The top plate of an oval hand remote: it closes the case, guides the keys and keeps the board in place.

Datum: the oval's centre on the case's underside; x lengthwise, z up. The lower shell's opening is an ellipse, 124.2 by 59.2 mm, with its rim at z 9.4. Screws of 2.2 mm come up through the shell at (−47, 9) and (50, 0), where its bosses end at z 3.2. They reach z 8.1.

The board's top is at z 6.4. It spans y ±26 between x −20 and 20, narrows to y ±17 at x 44 and ends there. At (−47, 9) it has a 4.8 mm hole. A coin cell lies under the board at (12, 0). A rubber key mat, 1.1 mm thick, covers the board out to y ±23.2 and x 31.7. Keys of 10 mm stand at x −21.3, −6.3 and 8.7, each at y 0 and ±15.5, and at x −36.3 and 23.7, y 0.

No screws may show on top. 60,000 a year.

The plate is the side that users see, so everything that fastens it hangs underneath. ABS moulding gives a clean top with bosses and studs in one piece.

It is an ellipse 123.8 by 58.8 mm and 2 mm thick, from z 7.5 to 9.5. That leaves about 0.2 mm to the rim all round. Its underside lies right on the key mat and keeps it flat. Eleven holes of 10.5 mm guide the keys with 0.25 mm of room.

Two bosses of 4.6 mm reach down to the shell's bosses at z 3.2, so tightening the screws doesn't bend the plate. The front one passes through the board's hole and locates it. The pilot holes end 0.85 mm below the top face, beyond the screws' tips.

Six short studs press the board down just outside the mat. One more stud, at x 57 behind the board, takes the mould's gate, so no scar shows on top.

The model, in CadQuery:

```python
"""Remote face."""

from math import radians, tan
import cadquery as cq

DRAFT = 0.6
SMALL_PILOT = 1.75
SMALL_BOSS = 4.6
SIDES = (-1, 1)  # front, rear
REMOTE_L, REMOTE_W, REMOTE_H, REMOTE_RIM = 128, 63, 9.4, 1.9
REMOTE_KEYS = [(-6.3 + 15 * i, 15.5 * j) for i in (-1, 0, 1) for j in (-1, 0, 1)] + [(-6.3 + 30 * s, 0) for s in SIDES]
REMOTE_KEY_D = 10
REMOTE_BOARD_Y, REMOTE_BOARD_Z, REMOTE_BOARD_T = 26, 5.6, 0.8
REMOTE_CELL_X = 12
REMOTE_SCREWS = ((-47, 9), (50, 0))


def post(x, y, z0, z1, d, draft=DRAFT):
    """A round boss, d across at z0."""
    height = abs(z1 - z0)
    direction = cq.Vector(0, 0, 1 if z1 > z0 else -1)
    return cq.Solid.makeCone(d / 2, d / 2 - height * tan(radians(draft)), height, cq.Vector(x, y, z0), direction)


KEYPAD_Z = REMOTE_BOARD_Z + REMOTE_BOARD_T
FACE_Z, REMOTE_BOSS_Z = KEYPAD_Z + 1.1, 3.2
REMOTE_GATE_X = 57  # the stud that takes the face's gate hangs free behind the board

inset = REMOTE_RIM + 0.2
face = (
    cq.Workplane("XY", origin=(0, 0, FACE_Z))
    .ellipse(REMOTE_L / 2 - inset, REMOTE_W / 2 - inset)
    .extrude(REMOTE_H + 0.1 - FACE_Z)
)

# Screw bosses, and the studs that hold the board down
for x, y in REMOTE_SCREWS:
    face = face.union(cq.Workplane(obj=post(x, y, FACE_Z, REMOTE_BOSS_Z, SMALL_BOSS)))
face = face.union(cq.Workplane(obj=post(REMOTE_GATE_X, 0, FACE_Z, REMOTE_BOSS_Z, 2)))
for x, y in ((-14, REMOTE_BOARD_Y - 1.3), (REMOTE_CELL_X, REMOTE_BOARD_Y - 1.3), (34, 7)):
    for side in SIDES:
        face = face.union(cq.Workplane(obj=post(x, side * y, FACE_Z, KEYPAD_Z, 2.4)))

keys = cq.Workplane("XY").pushPoints(REMOTE_KEYS).circle((REMOTE_KEY_D + 0.5) / 2).extrude(12)
pilots = cq.Workplane("XY").pushPoints(REMOTE_SCREWS).circle(SMALL_PILOT / 2).extrude(8.65)
face = face.cut(keys).cut(pilots)

result = face
```
